- Cover for the valve and electrics end of a robot gripper, against dust and knocks. People work beside it.
- Datum: the joint with the metal body, on the centre line, at the level of the plate that both stand on. Distances are outwards from the joint, in mm.
- The body's outside is 80 wide and 42 high, with top edges of R5. A step on it, 75 × 39.5, stands 1.5 into the cover.
- The parts inside reach 35.5 to each side (27 from 24 out onwards), 39.2 up and 33 out.
- The plate has two M2.5 threads at x ±31.5, 28.5 out, 5.5 deep.
- A metal socket boss of 15.4 mm at x -26, 12 out, ends level with the top. The cover must lift off over it and its nut, 16.2 across corners.
- Two 2 mm light pipes leave through the end at x -8.5, heights 18.3 and 24.
- 1,200 a year; taken off for service.

A thin shell with rounded edges and inside bosses suits moulding, and ABS is tough enough for knocks. The wall is 2 mm throughout.

The shell is 36.7 mm long, which leaves a 0.3 mm seam to the body. It is open below and towards the body, so the body's step locates it. The end leans by 1° and the sides by 0.55° to leave the mould. The upper end edge has R9, the other edges R5.

Each screw stands in a boss, with its head seated 20.5 mm above the plate. An M2.5 × 25 screw then enters the thread by 4.5 mm. The boss is slim round the shank and wider round the head, and a 1.1 mm rib ties it to the side wall. The thin rib limits sink marks.

The top hole is 16.6 mm, so the nut passes and the socket's cable pull never reaches the plastic. Two 2.1 mm holes for the light pipes are formed by pins in a slide.

The part in build123d (millimetres):

```python
"""Valve cap. Its origin is at the foot of the closed end, on the centre line, and the joint with the body is at y = 37.
CAP_SCREW_Y and SOCKET_AT are counted from the middle of the whole housing, which is 220 long with the body and both its caps."""

from math import radians, tan
from build123d import *

CLEAR = {2: 2.2, 2.5: 2.8, 3: 3.2, 4: 4.5, 5: 5.5, 6: 6.6}
HOUSING_W, HOUSING_L, HOUSING_H, HOUSING_R = 80, 220, 42, 5
VALVE_CAP_L = 37
CAP_END_R = 9
SEAM = 0.3
CAP_SCREW_X, CAP_SCREW_Y, CAP_HOLE = 31.5, 101.5, 5
CAP_WALL, CAP_SIDE_DRAFT, CAP_END_DRAFT, CAP_BOSS, CAP_FOOT, CAP_SEAT, CAP_RIB = 2, 0.55, 1, 7.4, 5.4, 20.5, 1.1
VALVE_CAP_SCREWS = [(s * CAP_SCREW_X, -CAP_SCREW_Y) for s in (-1, 1)]
LAMP_X = -8.5
LAMP_Z = (18.3, 24)
LAMP_D = 2
SOCKET_AT = (-26, -85)
SOCKET_HOLE = 16.6
UP = (Align.CENTER, Align.CENTER, Align.MIN)
DOWN = (Align.CENTER, Align.CENTER, Align.MAX)


def on_top(z, points):
    """Places on a face that looks up."""
    return Locations(*[(x, y, z) for x, y in points])


def on_end(y, way, points):
    """Places (x, z) on a face that looks along y."""
    return Locations(*[Location((x, y, z), (-90 * way, 0, 0)) for x, z in points])


def bore(d, depth):
    Cylinder(d / 2, depth, align=DOWN, mode=Mode.SUBTRACT)


def turned(points, mode=Mode.ADD):
    """Revolves an outline of (radius, z) about z."""
    with BuildSketch(Plane.XZ) as outline:
        Polygon(*points, align=None)
    revolve(outline.sketch, Axis.Z, mode=mode)


def cap_form(length, inset=0):
    """A cap's outside, or the room in it. Its closed end is at y = 0, and it runs toward +y."""
    with BuildPart() as form:
        with Locations((0, inset, 0)):
            Box(HOUSING_W + 0.2 - 2 * inset, length - inset, HOUSING_H - inset, align=(Align.CENTER, Align.MIN, Align.MIN))
        draft(form.faces().sort_by(Axis.Y)[0], Plane.XY, CAP_END_DRAFT)
        draft(form.faces().filter_by(Axis.X), Plane.XY, CAP_SIDE_DRAFT)
        fillet(form.faces().sort_by(Axis.Z)[-1].edges().sort_by(Axis.Y)[0], CAP_END_R - inset)
        sides = [f for f in form.faces() if abs(f.normal_at().X) > 0.9]
        fillet([e for f in sides for e in f.edges() if e.center().Z > 1 and e.center().Y < length - 1], HOUSING_R - inset)
    return form.part


def cap_places(screws):
    """The screws in a cap's own frame."""
    return [(x, HOUSING_L / 2 - abs(y)) for x, y in screws]


def cap_screw_hole():
    """Cored from both sides, about a screw's place on the cap's underside."""
    lean = tan(radians(CAP_SIDE_DRAFT))
    with BuildPart() as hole:
        turned([(0, 0), (CLEAR[2.5] / 2 + CAP_SEAT * lean, 0), (CLEAR[2.5] / 2, CAP_SEAT), (CAP_HOLE / 2 - 0.1, CAP_SEAT),
                (CAP_HOLE / 2 - 0.1 + (HOUSING_H - CAP_SEAT) * lean, HOUSING_H), (0, HOUSING_H)])
    return hole.part


def cap_boss():
    """Wide round the screw's head, and slim round its shank."""
    lean = tan(radians(CAP_SIDE_DRAFT))
    with BuildPart() as boss:
        turned([(0, 0), (CAP_FOOT / 2, 0), (CAP_FOOT / 2 + CAP_SEAT * lean, CAP_SEAT - 3), (CAP_BOSS / 2, CAP_SEAT - 1),
                (CAP_BOSS / 2 + (HOUSING_H - CAP_SEAT) * lean, HOUSING_H), (0, HOUSING_H)])
    return boss.part


def cap_shell(length, screws):
    with BuildPart() as room:
        add(cap_form(length + 5, CAP_WALL))
        with on_top(0, cap_places(screws)):
            add(cap_boss(), mode=Mode.SUBTRACT)
        with BuildSketch(Plane.XY.offset(CAP_SEAT)):  # a rib ties each boss to the side wall
            with Locations(*[(x + 5 * x / abs(x), y) for x, y in cap_places(screws)]):
                Rectangle(8, CAP_RIB)
        extrude(amount=HOUSING_H, taper=-CAP_SIDE_DRAFT, mode=Mode.SUBTRACT)
    with BuildPart() as shell:
        add(cap_form(length))
        add(room.part, mode=Mode.SUBTRACT)
        with on_top(0, cap_places(screws)):
            add(cap_screw_hole(), mode=Mode.SUBTRACT)
    return shell.part


def lamp_holes():
    with BuildPart() as holes:
        with on_end(-1, 1, [(LAMP_X, z) for z in LAMP_Z]):
            Cylinder(LAMP_D / 2 + 0.05, CAP_WALL + 2, align=UP)
    return holes.part


with BuildPart() as cap:
    add(cap_shell(VALVE_CAP_L - SEAM, VALVE_CAP_SCREWS))
    add(lamp_holes(), mode=Mode.SUBTRACT)
    with on_top(HOUSING_H, [(SOCKET_AT[0], SOCKET_AT[1] + HOUSING_L / 2)]):
        bore(SOCKET_HOLE, CAP_WALL + 1)

result = cap.part
```
